The wing of a survey drone is drawn down onto its pod by toggle latches, one pair in front and one behind. Design the frame inside the pod that carries the front pair. Datum: pod axis, y right, z up; x from the frame's middle plane, aft positive; mm.

- The seam between pod and wing is at z 76. The shell is 1 thick, about 101 in half width, and its flanks lean in by 24° at the seam.
- Each latch base reaches 33 down from the seam and needs a flat seat 18 wide below the seam, with M3 screws 18 and 28 down from it. The shell can be cut away there.
- Each latch pulls upward with about 210 N at 4 g, as three quarters of the pod's 14 kg hang on the front pair.
- Two pegs on the wing's side, at x 15, y ±78, locate the wing. They are 6 long and taper from 6 to 4.3.
- A floor 3 thick, underside at z -63 and 144 wide, has notches 3 deep in its edges at x 0.
- A battery 140 wide and 108 high stands on the floor.
- Yearly number: 100.

Flat latch seats on a curved, leaning flank, peg sockets and a ring in one piece would mean several glued parts in plywood. Sintered PA12 makes them together, without a tool.

The ring is 4 mm thick, follows the shell and leaves 146 mm for the battery. It stops at the seam. On each side a pad 18 mm wide comes out through the cut in the shell and gives the latch its flat face, from the seam to 37 mm below it. The pad is up to 11 mm deep, so the 7 mm deep holes for melt-in M3 inserts do not break through. The latch pulls along this face and loads the screws mainly in shear.

The peg sockets are 6.4 mm at the mouth and taper by 8° like the pegs, so the wing centres itself as it comes down. They sit in blocks 10 mm high that reach out to the shell.

Tabs 3 mm high fit the floor's notches and set the frame's place before the glue goes on.

The model, in CadQuery:

```python
"""Front latch frame. Here x runs aft from the pod's nose, and the frame's middle plane is at x = 550."""

import math
import cadquery as cq

GLUE = 0.15
PLY = 3  # ribs, webs and floor
INSERT_D, INSERT_LENGTH = 4, 6  # M3 melt-in insert
POD_LENGTH = 1460
POD_WALL = 1
POD_ROWS = [  # x, half width, depth, height
    (0, 0, 0, 0), (8, 25, 21, 20), (25, 45, 35, 35), (60, 70, 49, 55), (120, 91, 64, 77), (200, 102, 75, 93), (300, 105, 82, 104), (420, 104, 86, 111),
    (560, 101, 89, 115), (700, 97, 90, 110), (850, 91, 89, 94), (1000, 83, 83, 78), (1150, 71, 70, 62), (1300, 53, 52, 45), (1400, 38, 37, 35), (1448, 30, 30, 30), (POD_LENGTH, 28, 28, 28)]
POD_FULLNESS = [(0, 2, 2), (400, 2.8, 3.3), (900, 2.8, 3.3), (POD_LENGTH, 2, 2)]  # x, exponent of the section above and below
LATCH_X, LATCH_Z = 550, 76
PEG_X, PEG_Y = 15, 78  # the front pegs locate the wing
PAD_WIDTH = 18
PAD_BELOW = 37
PAD_ABOVE = 14
FRAME_T, FRAME_DEPTH = 4, 12
FLOOR_Z, FLOOR_HALF, BAY_HALF = -63, 72, 73  # underside and width of the battery floor
FLOOR_NOTCH = 3
LATCH_HOLES = [(-18, 0), (-28, 0)]
RIM = POD_WALL + GLUE


def smooth(rows, at, spread=lambda v: v):
    """The other columns at `at`, on curves through the rows that never overshoot them."""
    xs, at = [spread(r[0]) for r in rows], spread(at)
    k = min(max(sum(v <= at for v in xs) - 1, 0), len(rows) - 2)
    h = xs[k + 1] - xs[k]
    t, values = (at - xs[k]) / h, []
    for column in list(zip(*rows))[1:]:
        rates = [(b - a) / (v - u) for a, b, u, v in zip(column, column[1:], xs, xs[1:])]
        slopes = [rates[0], *(2 * p * q / (p + q) if p * q > 0 else 0 for p, q in zip(rates, rates[1:])), rates[-1]]
        values.append((1 + 2 * t) * (1 - t) ** 2 * column[k] + t * (1 - t) ** 2 * h * slopes[k] + t * t * (3 - 2 * t) * column[k + 1] + t * t * (t - 1) * h * slopes[k + 1])
    return values


def pod_section(x, inset=0):
    """Half width, depth, height and the two exponents at x, `inset` under the surface."""
    size = lambda at: smooth(POD_ROWS, max(at, 0), math.sqrt)
    radii = [max(r - inset * math.hypot(1, (b - a) / 0.2), 2.5) for r, a, b in zip(size(x), size(x - 0.1), size(x + 0.1))]
    return *radii, *smooth(POD_FULLNESS, min(x, POD_LENGTH))


def pod_y(x, z):
    width, depth, height, above, below = pod_section(x)
    reach, n = (height, above) if z > 0 else (depth, below)
    return width * max(1 - abs(z / reach) ** n, 0) ** (1 / n)


def pod_wire(x, inset=0, plane=None, count=32):
    width, depth, height, above, below = pod_section(x, inset)
    points = []
    for k in range(count):
        c, s = -math.cos(k * math.tau / count), math.sin(k * math.tau / count)
        reach, n = (height, above) if s > 0 else (depth, below)
        norm = (abs(c) ** n + abs(s) ** n) ** (1 / n)
        points.append((width * c / norm, reach * s / norm))
    return (
        cq.Workplane(plane or cq.Plane.named("YZ", (x, 0, 0)))
        .spline(points, periodic=True, parameters=list(range(count + 1)), makeWire=True)
        .val()
    )


def pod_body(inset, count=30):
    first, last = 0.15 + inset, POD_LENGTH + 1
    return cq.Solid.makeLoft([pod_wire(first + (last - first) * (k / count) ** 2 * (2 - k / count), inset) for k in range(count + 1)])


def latch_place():
    """On the right flank, at the seam: x up toward the catch, z out of the skin."""
    x, z = LATCH_X, LATCH_Z
    low, high = (cq.Vector(x, pod_y(x, z + dz), z + dz) for dz in (-20, 8))
    up = (high - low).normalized()
    out = cq.Vector(0, up.z, -up.y)
    crown = max((cq.Vector(x + dx, pod_y(x + dx, z + dz), z + dz) - low).dot(out) for dx in (-9, 9) for dz in range(-20, 9))
    start = low + out * (crown + 0.3)
    return cq.Plane(origin=start + up * ((z - start.z) / up.z), xDir=up, normal=out)


def frame_sketch(x, shelf, half, top):
    """A pod frame seen from behind: a ring whose opening has a flat sill at `shelf`, cut off at `top`."""
    narrow = min(x, x + FRAME_T, key=lambda at: sum(pod_section(at)[:3]))
    opening = (
        cq.Sketch()
        .face(pod_wire(narrow, FRAME_DEPTH, cq.Plane.XY()))
        .push([(0, shelf - 50)])
        .rect(300, 100, mode="s")
        .reset()
    )
    return (
        cq.Sketch()
        .face(pod_wire(narrow, RIM + 0.05, cq.Plane.XY()))
        .face(opening, mode="s")
        .push([(0, (shelf + top + 1) / 2)])
        .rect(2 * half, top - shelf + 1, mode="s")
        .reset()
        .push([(0, top + 50)])
        .rect(300, 100, mode="s")
        .reset()
        .clean()
    )


x, z = LATCH_X, LATCH_Z
neck = FLOOR_HALF - FLOOR_NOTCH
latch = latch_place()

ring = (
    cq.Workplane("YZ", origin=(x - FRAME_T / 2, 0, 0))
    .placeSketch(frame_sketch(x - FRAME_T / 2, FLOOR_Z, BAY_HALF, z))
    .extrude(FRAME_T)
)

# tabs that locate it on the floor
tabs = (
    cq.Workplane("YZ", origin=(x - FRAME_T / 2, 0, FLOOR_Z + PLY / 2))
    .pushPoints([(s * (neck + 7.1), 0) for s in (1, -1)])
    .rect(14, PLY)
    .extrude(FRAME_T)
)

# seats under the wing, trimmed to the inside of the pod
x0, x1 = x - PEG_X * 0.75, x + PEG_X * 1.4
y0, y1 = PEG_Y - 5, 120
seats = (
    cq.Workplane("XY", origin=((x0 + x1) / 2, 0, z - 10))
    .pushPoints([(0, s * (y0 + y1) / 2) for s in (1, -1)])
    .rect(x1 - x0, y1 - y0)
    .extrude(10)
    .intersect(pod_body(RIM))
)

# The flat seats that fill the notches in the skin, up to the seam
pads = (
    cq.Workplane("XZ", origin=(x, 0, z + (PAD_ABOVE - PAD_BELOW) / 2))
    .rect(PAD_WIDTH, PAD_ABOVE + PAD_BELOW)
    .extrude(-120)
    .edges("|Y")
    .fillet(3)
    .intersect(cq.Workplane("XY", origin=(x, 60, z)).rect(40, 120).extrude(-PAD_BELOW - 1))
    .intersect(cq.Workplane(latch).rect(120, 40).extrude(-11))
    .mirror("XZ", union=True)
)

insert_holes = (
    cq.Workplane(latch)
    .workplane(offset=1)
    .pushPoints(LATCH_HOLES)
    .circle(INSERT_D / 2)
    .extrude(-(INSERT_LENGTH + 2))
    .mirror("XZ", union=True)
)

peg_holes = (
    cq.Workplane("XY", origin=(x + PEG_X, 0, z))
    .pushPoints([(0, s * PEG_Y) for s in (1, -1)])
    .circle(3.2)
    .extrude(-7, taper=8)
)

result = ring.union(tabs).union(seats).union(pads).cut(insert_holes).cut(peg_holes)
```
